- First ring of a pipette's volume counter. One turn is 1 µL; the user reads and feels steps of 0.025 µL or finer.
- Heights are from the ring's foot. It turns on a fixed steel tube, 10 mm across, that ends at 4.5 mm.
- An acetal sleeve drives it while sliding 16 mm through it: core 6.4 mm, four ribs 1.4 mm wide (one 2.0 mm) reaching 8.6 mm across. The ribs always cover 4.5 to 11 mm.
- Once a turn it moves an eight-tooth PBT pinion by a quarter turn, and locks it otherwise. Module 0.7, 25°, axis 9.8 mm away. The teeth end alternately at 1.1 and 2.3 mm; a 3.8 mm hub continues above.
- Opposite greased acetal nibs, 0.3 mm in radius and 11.2 mm apart when free, press inward between 9.4 and 10.9 mm.
- The ring is read at the front (-Y), a quarter turn from both nibs. The pinion stands on the right (+X), in line with them.
- Room: 16.3 mm across, 11.2 mm high.
- Indoor use. 50,000 a year.

Steps of 0.025 µL need at least 40 clicks a turn. Fifty notches, 0.25 mm deep, give 0.02 µL each, and fifty engraved ticks match them. Every fifth tick is longer and marks a digit. The quarter turn from nib to reading point is 12.5 clicks, so the ticks stand half a step from the notches; at each click one then faces the reader.

The ring is injection moulded in PA6, which is unlike the acetal and PBT that rub on it. The ticks run out at the drum's top, so they release along the axis.

- **Bore:** 10.1 mm at its narrowest, on the 10 mm tube. The splined hub starts at 4.8 mm, just above the tube's end.
- **Hub grooves:** 0.08 mm wider than the ribs. That is about 1.1° of play, against 7.2° a click. One wide groove lets the ring go on only one way.
- **Carry:** two teeth move the pinion by two of its eight. A 15 mm locking disc starts at 1.3 mm, above the short teeth, so the long ones lie on it between carries. Its gap lies between the two carry teeth.
- **Drum:** about 15.4 mm across at most, which clears the pinion's hub.

CAD program (CadQuery, mm):

```python
"""Scale ring."""

import math
import cadquery as cq

PLAY = 0.1
DRAFT = 0.01
CLICKS = 50
KEY_R, KEY_W, KEY_HUB, KEY_PLAY = 4.3, 1.4, 3.2, 0.08  # ribs that turn the scale ring, with a sixth of a click of play
SHELF_Z = (53.2, 55)
RING_Z, RING_PITCH, DRUM_R, SCALE_H, CLICK_R = 29, 6.5, 7.65, 9.4, 6
COUNTER_MODULE = 0.7
RING_TEETH = 20
LOCK_R = 7.5
ROOT_R = 6.1
TOOTH_R = 7.57
AXIS_R = 5
HUB_Z = (4.8, 7.2)
LOCK_Z = 1.3
DRUM_Z = 2.4
SCALE_Z = RING_Z + 2 * RING_PITCH
PRESSURE_ANGLE, BACKLASH = 25, 0.07


def turn(*points):
    """Revolves an outline of (radius, height) about an upright axis."""
    return cq.Workplane("XZ").polyline(points).close().revolve(360, (0, 0), (0, 1))


def plan(z):
    return cq.Workplane("XY", origin=(0, 0, z))


def polar(r, angle):
    return r * math.cos(math.radians(angle)), r * math.sin(math.radians(angle))


def sector(r0, r1, a0, a1, z0, z1):
    middle = (a0 + a1) / 2
    return (
        plan(z0)
        .moveTo(*polar(r0, a0))
        .threePointArc(polar(r0, middle), polar(r0, a1))
        .lineTo(*polar(r1, a1))
        .threePointArc(polar(r1, middle), polar(r1, a0))
        .close()
        .extrude(z1 - z0)
    )


def star(count, *steps):
    """The corners of a toothed plan: steps are (radius, share of the pitch)."""
    return [polar(r, (k + share) * 360 / count) for k in range(count) for r, share in steps]


def key(play, z0, z1):
    """Hub and four ribs, one of them wider, so that the scale ring goes on one way."""
    reach, half = KEY_R + 2 * play, (KEY_W + play) / 2
    body = plan(z0).circle(KEY_HUB + 0.15).extrude(z1 - z0)
    for k, w in enumerate((half, half + 0.3, half, half)):
        rib = plan(z0).polyline([(-half, -w), (reach, -w), (reach, w), (-half, w)]).close().extrude(z1 - z0)
        body = body.union(rib.rotate((0, 0, 0), (0, 0, 1), 90 * k))
    return body


def tooth(module, count, root, tip, z0, z1):
    """An involute tooth on the x axis."""
    pitch = module * count / 2
    base = pitch * math.cos(math.radians(PRESSURE_ANGLE))

    def roll(r):
        return math.sqrt(max(r / base, 1) ** 2 - 1) - math.acos(min(base / r, 1))

    def half(r):
        return math.degrees((math.pi * module / 2 - BACKLASH) / 2 / pitch + roll(pitch) - roll(r))

    start = max(base, root)
    middle = (start + tip) / 2
    return (
        plan(z0)
        .moveTo(*polar(root - 0.2, -half(start)))
        .lineTo(*polar(start, -half(start)))
        .threePointArc(polar(middle, -half(middle)), polar(tip, -half(tip)))
        .lineTo(*polar(tip, half(tip)))
        .threePointArc(polar(middle, half(middle)), polar(start, half(start)))
        .lineTo(*polar(root - 0.2, half(start)))
        .close()
        .extrude(z1 - z0)
    )


def counter_ring(drum_top):
    """Two carry teeth, locking disc and drum, without its printed digits; the carry has just been made."""
    digit = 360 / 10
    ring = turn((0, 0), (ROOT_R, 0), (ROOT_R, DRUM_Z), (DRUM_R + DRAFT * (drum_top - DRUM_Z), DRUM_Z), (DRUM_R, drum_top), (0, drum_top))
    carry = tooth(COUNTER_MODULE, RING_TEETH, ROOT_R, TOOTH_R, PLAY, DRUM_Z)
    for place in (0.5, 1.5):
        ring = ring.union(carry.rotate((0, 0, 0), (0, 0, 1), place * 360 / RING_TEETH))
    return ring.union(sector(ROOT_R - 0.2, LOCK_R, 3 * digit / 4, 360 + digit / 4, LOCK_Z, DRUM_Z))


def journal(top):
    """A ring's bore on the counter tube, with a lead-in."""
    return turn((0, 0), (AXIS_R + 0.35, 0), (AXIS_R + 0.05 + DRAFT * top, 0.3), (AXIS_R + 0.05, top), (0, top))


def ticks(count, length):
    """Scale marks down from the drum's upper edge."""
    tick = cq.Workplane("XY").polyline([(-0.15, 0), (0.1, -0.25), (0.1, 0.25)]).close().extrude(length).val()
    return plan(SCALE_H - length).polarArray(DRUM_R, -90, 360, count).eachpoint(lambda loc: tick.moved(loc), True)


top = SHELF_Z[0] - SCALE_Z - 0.2
notches = star(CLICKS, (CLICK_R, -0.45), (CLICK_R - 0.25, 0), (CLICK_R, 0.45))

ring = (
    counter_ring(SCALE_H)
    .union(plan(SCALE_H).polyline(notches).close().extrude(top - SCALE_H))
    .cut(journal(HUB_Z[0]))
    .cut(turn((0, HUB_Z[1]), (4.8, HUB_Z[1]), (4.85, top), (0, top)))
    .cut(key(KEY_PLAY, *HUB_Z))
)
for count, length in ((CLICKS, 2), (10, 2.8)):  # fine scale, a long tick at each digit
    ring = ring.cut(ticks(count, length))

result = ring
```
